Design the vertical output shaft of a wrist exerciser, 250 a year. Heights are from its lower end.

Two 15 x 32 x 9 bearings sit at 38 to 47 and 70 to 79, with a spacer between them. Below come a 5 mm spacer, a stop cam at 25 to 33 and a belt pulley at 4 to 25 (40 teeth of 5 mm pitch, the belt's middle at 14), both with 15 mm bores and a common 5 x 5 x 22 key. An angle sensor reads a 6 x 2.5 mm magnet in the lower end.

At 95 a removable arm lands, 5 mm thick, or a 4 mm yoke in its place. The arm has two 5.1 mm holes 24 mm apart, across its length, a 3.5 mm hole 12.5 mm from the axis, on the side away from its reach, to stop it seating backwards, and a knob with an M8 x 16 stud. Looking out along the arm, the key lies a quarter turn to the right, which sets the cam to its stops. The cover has a 36 mm hole at 84.5 to 87, closed by a foam ring of 33 mm bore, which lies on top of the bearing housing at 82.4. Torque peaks at 7.6 N m, the arm tilts the shaft with 5 N m, and the exposed end is wiped with disinfectant.

The arm needs a broad seat and the bearings a slim shaft, so I turn both from one stainless bar: a 34 mm head on a 15 mm shaft. The head squeezes the foam ring and clears the cover by 1 mm all round. Journal, shoulder and head are cut in one chucking, so the arm's seat runs true.

A 19 mm shoulder rests on the upper bearing. The journal is 15.01 mm for a tight fit; below it the shaft drops to 14.98 so that cam and pulley slide on. A clip groove under the pulley holds the stack up, below the section that carries torque.

At the keyway I count only a 12 mm core: 16 x 7,600 / (π x 12³) = 22 MPa in torsion. The belt adds bending: at the peak it pulls with 7,600 / 31.8 = 239 N, with preload some 360 N. At the keyway's upper end, 19 mm above the belt's middle, that makes 6.8 N m, or 32 x 6,800 / (π x 12³) = 40 MPa. Together they come to √(40² + 3 x 22.4²) = 56 MPa, well under the 190 MPa or so at which such stainless yields. Two 5 mm dowels share the drive at 7.6 / 0.024 = 317 N each, in reamed holes 9 mm deep. A 3 mm dowel sets the arm's direction. The magnet sits flush in a bore in the lower end.

The model, in FreeCAD:

```python
"""Output shaft. Origin on the lower end, which holds the angle sensor's magnet.

Sizes named _Z are heights above the table, 17 mm more than from the lower end; up_shaft converts them.
"""

import FreeCAD as App
import Part
from FreeCAD import Vector
from math import cos, hypot, radians, sin

ARM_Z = 112
HEAD_D = 34
DRIVE_PIN_D = 5
DRIVE_PIN_L = 12
DRIVE_PIN_PROUD = 4
DRIVE_PCD = 24
KEY_PIN = (-12.5, 0)
KEY_PIN_D = 3
ARM_KNOB_STUD = 16
SHAFT_D, SHAFT_END_Z, SHAFT_SHOULDER_D, HEAD_Z = 15, 17, 19, 100
JOURNAL_D, PULLEY_SEAT_D = SHAFT_D + 0.01, SHAFT_D - 0.02  # tight in the bearings, a slip fit in cam and pulley
BEARING_W = 9
BEARING_SPACER_L = 23
CAM_SPACER_L = 5
PULLEY_Z, PULLEY_W, PULLEY_HUB = 21, 20, 1
CAM_Z = PULLEY_Z + PULLEY_W + PULLEY_HUB
CAM_T = 8
LOWER_BEARING_Z = CAM_Z + CAM_T + CAM_SPACER_L
UPPER_BEARING_Z = LOWER_BEARING_Z + BEARING_W + BEARING_SPACER_L
SHAFT_CLIP_Z, SHAFT_CLIP_GROOVE = PULLEY_Z - 1.8, (12, 1.4)  # DIN 6799 size 12
KEY_W, KEY_L, KEY_Z, KEY_SINK = 5, 22, 27.8, 3  # DIN 6885 A 5 x 5 x 22
MAGNET_D, MAGNET_H = 6, 2.5
PITCH = {2: 0.4, 3: 0.5, 4: 0.7, 5: 0.8, 6: 1, 8: 1.25}


def polar(radius, angle, centre=(0, 0)):
    return (centre[0] + radius * cos(radians(angle)), centre[1] + radius * sin(radians(angle)))


def bolt_circle(pcd, count, first=45, centre=(0, 0)):
    return [polar(pcd / 2, first + k * 360 / count, centre) for k in range(count)]


def chamfered(outline):
    """A turned outline as (diameter, z) corners; a third number breaks that corner at 45 degrees."""
    corners = []
    for k, (d, z, *edge) in enumerate(outline):
        if not edge:
            corners.append((d, z))
        for other in (outline[k - 1], outline[(k + 1) % len(outline)]) if edge else ():
            share = edge[0] / hypot((other[0] - d) / 2, other[1] - z)
            corners.append((d + (other[0] - d) * share, z + (other[1] - z) * share))
    return corners


def half_section(outline):
    points = [Vector(d / 2, 0, z) for d, z in chamfered(outline)]
    return Part.Face(Part.makePolygon(points + points[:1]))


def turned(outline):
    return half_section(outline).revolve(Vector(0, 0, 0), Vector(0, 0, 1), 360)


def tap_drill_depth(d, depth):
    return depth + 3 * PITCH[d]


def tapped_hole(d, depth):
    """What drill and tap take out below z = 0: the thread at its major diameter, the core hole, the drill's point."""
    core, drilled = d - PITCH[d], tap_drill_depth(d, depth)
    return turned([(0, 0), (d, 0), (d, -depth), (core, -depth), (core, -drilled), (0, -drilled - 0.18 * core)])


DRIVE_PINS = bolt_circle(DRIVE_PCD, 2, 90)  # across the arm, a quarter turn from the key pin


def up_shaft(z):
    return z - SHAFT_END_Z


SHAFT_L, SHAFT_SHOULDER, SHAFT_GROOVE = up_shaft(ARM_Z), up_shaft(UPPER_BEARING_Z + BEARING_W), up_shaft(SHAFT_CLIP_Z)
JOURNAL_START = up_shaft(LOWER_BEARING_Z) - 2
SHAFT_OUTLINE = [(0, MAGNET_H), (MAGNET_D + 0.1, MAGNET_H), (MAGNET_D + 0.1, 0, 0.5), (PULLEY_SEAT_D, 0, 0.5), (PULLEY_SEAT_D, SHAFT_GROOVE), (SHAFT_CLIP_GROOVE[0], SHAFT_GROOVE),
                 (SHAFT_CLIP_GROOVE[0], SHAFT_GROOVE + SHAFT_CLIP_GROOVE[1]), (PULLEY_SEAT_D, SHAFT_GROOVE + SHAFT_CLIP_GROOVE[1]),
                 (PULLEY_SEAT_D, JOURNAL_START), (JOURNAL_D, JOURNAL_START + 1), (JOURNAL_D, SHAFT_SHOULDER),
                 (SHAFT_SHOULDER_D, SHAFT_SHOULDER), (SHAFT_SHOULDER_D, up_shaft(HEAD_Z)), (HEAD_D, up_shaft(HEAD_Z), 0.3), (HEAD_D, SHAFT_L, 0.5), (0, SHAFT_L)]
KEY_MIDDLE, DRIVE_PIN_DEPTH = up_shaft(KEY_Z) + KEY_L / 2, DRIVE_PIN_L - DRIVE_PIN_PROUD + 1


def pin_hole(d, centre):
    return Part.makeCylinder(d / 2, DRIVE_PIN_DEPTH, Vector(centre[0], centre[1], SHAFT_L - DRIVE_PIN_DEPTH))


def keyway():
    y, r = KEY_SINK - SHAFT_D / 2, KEY_W / 2
    low, high = KEY_MIDDLE - KEY_L / 2, KEY_MIDDLE + KEY_L / 2
    a, b = Vector(-r, y, low + r), Vector(r, y, low + r)
    c, d = Vector(r, y, high - r), Vector(-r, y, high - r)
    outline = Part.Wire([
        Part.Arc(a, Vector(0, y, low), b).toShape(),
        Part.LineSegment(b, c).toShape(),
        Part.Arc(c, Vector(0, y, high), d).toShape(),
        Part.LineSegment(d, a).toShape(),
    ])
    return Part.Face(outline).extrude(Vector(0, -KEY_SINK, 0))


shaft = turned(SHAFT_OUTLINE)
shaft = shaft.cut(tapped_hole(8, ARM_KNOB_STUD).translated(Vector(0, 0, SHAFT_L)))
for pin in DRIVE_PINS:
    shaft = shaft.cut(pin_hole(DRIVE_PIN_D, pin))  # H7 for dowels m6
shaft = shaft.cut(pin_hole(KEY_PIN_D, KEY_PIN))
shaft = shaft.cut(keyway())

result = shaft
Part.show(result)
```
